Each end of a lift's two camshafts needs a support on the robot's chassis tray, 800 a year. The shaft's axis lies 83 mm above the tray; the support takes a 6205 bearing (52 outside, 15 wide), is held by two M6 screws 108 mm apart that are driven from above, and slides along the tray when a jack screw pushes its end 11 mm up, to tighten a chain. Two M12 x 1 sensors must fit 54 mm above and below the axis, and the lift's deck comes down to 67 mm above it. The load is 1.1 kN downward and 1 kN along the tray.

The chain pulls with 1 kN at 83 mm above the tray, so the foot matters more than the column. It is 124 mm long, and with screws 108 apart the 83 N m lifts one of them with less than 0.8 kN. It is 16 mm high, which gives the jack screw a full face to push on. Its screws stand outside the 80 mm body, so a key reaches them from above.

The bearing goes into a 15 mm deep seat from one face, against a shoulder of 45 mm that touches only its outer ring. At the sides 14 mm of metal remain round it. The body tapers toward the top and ends 65 mm over the axis, 2 below the deck.

I mill it from a 20 mm thick 6061 block, so seat and foot come square to each other. Every stand gets both sensor threads, and one part fits all four places.

The model, in build123d:

```python
"""Bearing stand. Round the camshaft on z, with y up and the tray at y = -83; the bearing goes in from the face at z = 20. Its foot is screwed down from above, so that a chain is set without a tool under the tray."""

from build123d import *

TRAY_Z = 202
CAM_Z = 285
BEARING_OD = 52
BEARING_W = 15
BEARING_SHOULDER = 45
STAND_T = 20
STAND_W = 80
STAND_H = 148
STAND_BOLTS = 108
CAM_SENSOR_RISE = 54
STAND_FOOT = (124, 16)
CLEAR = {3: 3.4, 4: 4.5, 5: 5.5, 6: 6.6, 8: 9}
SIDES = (-1, 1)
UP, DOWN = (0, 0, 1), (0, 0, -1)


def rod(d, length, at=(0, 0, 0), way=UP, mode=Mode.ADD):
    with Locations(Plane(origin=at, z_dir=way)):
        Cylinder(d / 2, length, align=(Align.CENTER, Align.CENTER, Align.MIN), mode=mode)


def cone(d0, d1, length, at, way=UP, mode=Mode.ADD):
    with Locations(Plane(origin=at, z_dir=way)):
        Cone(d0 / 2, d1 / 2, length, align=(Align.CENTER, Align.CENTER, Align.MIN), mode=mode)


def bore(d, length, at=(0, 0, 0), way=UP):
    rod(d, length, at, way, Mode.SUBTRACT)


def outline(points, radii=0):
    """A polygon with one corner radius, or one for each corner."""
    radii = radii if isinstance(radii, (list, tuple)) else [radii] * len(points)
    with BuildSketch() as sketch:
        with BuildLine():
            Polyline(*points, close=True)
        make_face()
        for point, radius in zip(points, radii):
            if radius:
                fillet(sketch.vertices().sort_by_distance((*point, 0))[0], radius)
    face = sketch.sketch.face()
    return face if face.normal_at().Z > 0 else -face


BEARING_SEAT = BEARING_OD - 0.02         # N7


def stand_outline():
    foot, top = TRAY_Z - CAM_Z, TRAY_Z + STAND_H - CAM_Z
    toe, instep = STAND_FOOT[0] / 2, foot + STAND_FOOT[1]
    half, radii = [(toe, foot), (toe, instep), (STAND_W / 2, instep), (STAND_W / 2, 20), (16, top)], [1, 1, 6.5, 20, 8]
    return outline(half + [(-x, y) for x, y in half[::-1]], radii + radii[::-1])


with BuildPart() as stand:
    extrude(stand_outline(), amount=STAND_T)
    bore(BEARING_SHOULDER, STAND_T)
    bore(BEARING_SEAT, BEARING_W, (0, 0, STAND_T), DOWN)
    cone(BEARING_SEAT + 1, BEARING_SEAT, 0.5, (0, 0, STAND_T), DOWN, Mode.SUBTRACT)
    for side in SIDES:
        bore(12, STAND_T, (0, side * CAM_SENSOR_RISE, 0))               # M12 x 1, for a cam sensor
        bore(CLEAR[6], STAND_FOOT[1], (side * STAND_BOLTS / 2, TRAY_Z - CAM_Z, STAND_T / 2), (0, 1, 0))

result = stand.part
```
